Close the front of an outdoor actuator's tube and seal its sliding rod against water jets, from −10 to 50 °C. Take the rod's axis as centre and z forward from the cap's inner face.

The tube ends at z −1.15. Its outline is 33.5 x 31 mm: a 28 mm round with a 24.8 mm bore, a square, open switch channel that reaches x 19.5 and is 24 mm high (20.8 mm inside), and a rib of 3 mm radius round each screw port. The ports, for 2.9 mm screws, are at (±8.5, ±12.5), and a slit 1.3 mm wide opens each to the bore. A soft gasket, 1.5 mm thick when free, must end up 1.15 mm thick in the gap. The rod is 20 mm across and carries a 20 x 1.5 mm O-ring. Behind the ring, a guide bush, 24.6 mm across, bears on the inner face and reaches forward to z 0.9 at 22.25 mm diameter.

The rod's fork comes as near as z 8.7; screw heads and washers need 2.9 mm of that. Travel stops are elsewhere, so only gasket pressure and seal friction load the part. We need 30,000 a year.

The difficult place is the channel, whose edge lies 11 mm beyond the nearest screws. There the cap must press on the gasket by its own stiffness, so it is moulded in glass-filled nylon, 4.2 mm thick. Three pockets over the channel leave a 2.4 mm skin against sink marks, with 1.8 mm ribs between them to keep it stiff.

Four feet, 1.15 mm high, stand on the tube beside the screws and fix the gasket's squeeze, as long as the screws aren't overtightened. Between bore, screw hole and slit, each foot has only about 3.3 mm² on the tube, and the channel's opening leaves the two beside it as little as 2.2 mm². At 100 MPa the nylon there yields under 2.2 x 100 = 220 N, so each screw's pull must stay below that. Cutting the thread takes more torque than such a pull and varies from screw to screw, so the screwdriver must measure it and stop at a small, set torque above it.

The O-ring's gland is 22.4 mm across. That leaves (22.4 − 20) / 2 = 1.2 mm for the 1.5 mm cord, a squeeze of 0.3 mm. It is 3 mm deep, and the bush takes 0.9 mm of that. Its mouth widens at 20° to about 23 mm, the ring's free outside diameter, so the cap pushes over the ring without cutting it. The outer face is flat, so each washer seals over its full width.

The part in CadQuery (millimetres):

```python
"""Front cap. The washers under the screw heads bear with their whole width on its flat face."""

from math import atan2, cos, degrees, radians, sin, tan
import cadquery as cq

MOULD_DRAFT = 0.6
SOFT_GAP = 1.15
PROFILE_R = 14
RIB_R = 3
CHANNEL_END = 19.5
CHANNEL_H = 24
PORTS = [(8.5, 12.5), (-8.5, 12.5), (-8.5, -12.5), (8.5, -12.5)]
BORE_R = 12.4
STOP_R, STOP_D = 13, 3.6  # the cap's feet, which stand on the tube beside each screw
CAP_T, CAP_GROW, CAP_DRAFT = 4.2, 0.3, 1
CAP_BORE = 20.4
CAP_HOLE_D = 3.2
GLAND_D = 22.4
GLAND_DEPTH = 3
SEAL_LEAD_ANGLE, SEAL_LEAD_R, GLAND_LEAD_L = 20, 2, 0.9  # the O-ring's lead-ins on rod and gland, to ISO 3601-2
CAP_POCKET, CAP_POCKET_X, CAP_SKIN, CAP_RIB_W = 4.8, 15.4, 2.4, 1.8


def polar(radius, angle, centre=(0, 0)):
    return centre[0] + radius * cos(radians(angle)), centre[1] + radius * sin(radians(angle))


def bearing_of(start, end):
    return degrees(atan2(end[1] - start[1], end[0] - start[0]))


CENTRE = [(0, 0)]


def rounds(places, d, start, end, draft=0):
    """Round bosses, d across at height start and narrowing by the draft angle toward height end."""
    return (
        cq.Workplane("XY", origin=(0, 0, start))
        .pushPoints(places)
        .circle(d / 2)
        .extrude(end - start, taper=draft)
    )


def profile_outline(grow=0, blend=0.8):
    """A round with four screw ribs and the square switch channel."""
    channel_start, channel_end = PORTS[0][0], CHANNEL_END + grow
    return (
        cq.Sketch()
        .circle(PROFILE_R + grow)
        .push(PORTS)
        .circle(RIB_R + grow)
        .reset()
        .push([((channel_start + channel_end) / 2, 0)])
        .rect(channel_end - channel_start, CHANNEL_H + 2 * grow)
        .reset()
        .clean()
        .vertices("not >X")
        .fillet(blend)
        .reset()
        .vertices(">X")
        .fillet(1.5 + grow / 2)
        .reset()
    )


# against sinks; the ribs between them hold the gasket down along the channel
pockets = (
    cq.Workplane("XY")
    .placeSketch(
        cq.Sketch()
        .push([(CAP_POCKET_X, i * (CAP_POCKET + CAP_RIB_W)) for i in (-1, 0, 1)])
        .rect(CAP_POCKET, CAP_POCKET)
        .reset()
        .vertices()
        .fillet(1)
        .reset()
    )
    .extrude(CAP_T - CAP_SKIN, taper=2)
    .faces(">Z")
    .edges()
    .fillet(0.5)
)

# limit the gasket's squeeze
feet = rounds(
    [polar(STOP_R, bearing_of((0, 0), port)) for port in PORTS], STOP_D, 0, -SOFT_GAP
).cut(rounds(CENTRE, 2 * BORE_R, 0, -SOFT_GAP))

# for the rod's O-ring
gland = (
    rounds(CENTRE, GLAND_D, 0, GLAND_DEPTH, MOULD_DRAFT)
    .faces(">Z")
    .edges()
    .fillet(0.4)
    .union(
        rounds(
            CENTRE,
            GLAND_D + 2 * GLAND_LEAD_L * tan(radians(SEAL_LEAD_ANGLE)),
            0,
            GLAND_DEPTH / 2,
            SEAL_LEAD_ANGLE,
        )
    )
    .edges("%CIRCLE")
    .sort(lambda e: e.Center().z)[1]
    .fillet(SEAL_LEAD_R / 2)
)

cap = (
    cq.Workplane("XY")
    .placeSketch(profile_outline(CAP_GROW))
    .extrude(CAP_T, taper=CAP_DRAFT)
    .faces(">Z")
    .edges()
    .fillet(0.3)
    .union(feet)
    .cut(gland)
    .cut(pockets)
    .cut(rounds(CENTRE, CAP_BORE, GLAND_DEPTH, CAP_T, 1))
    .cut(rounds(PORTS, CAP_HOLE_D + 0.1, -SOFT_GAP, CAP_T, MOULD_DRAFT))
)

result = cap
```
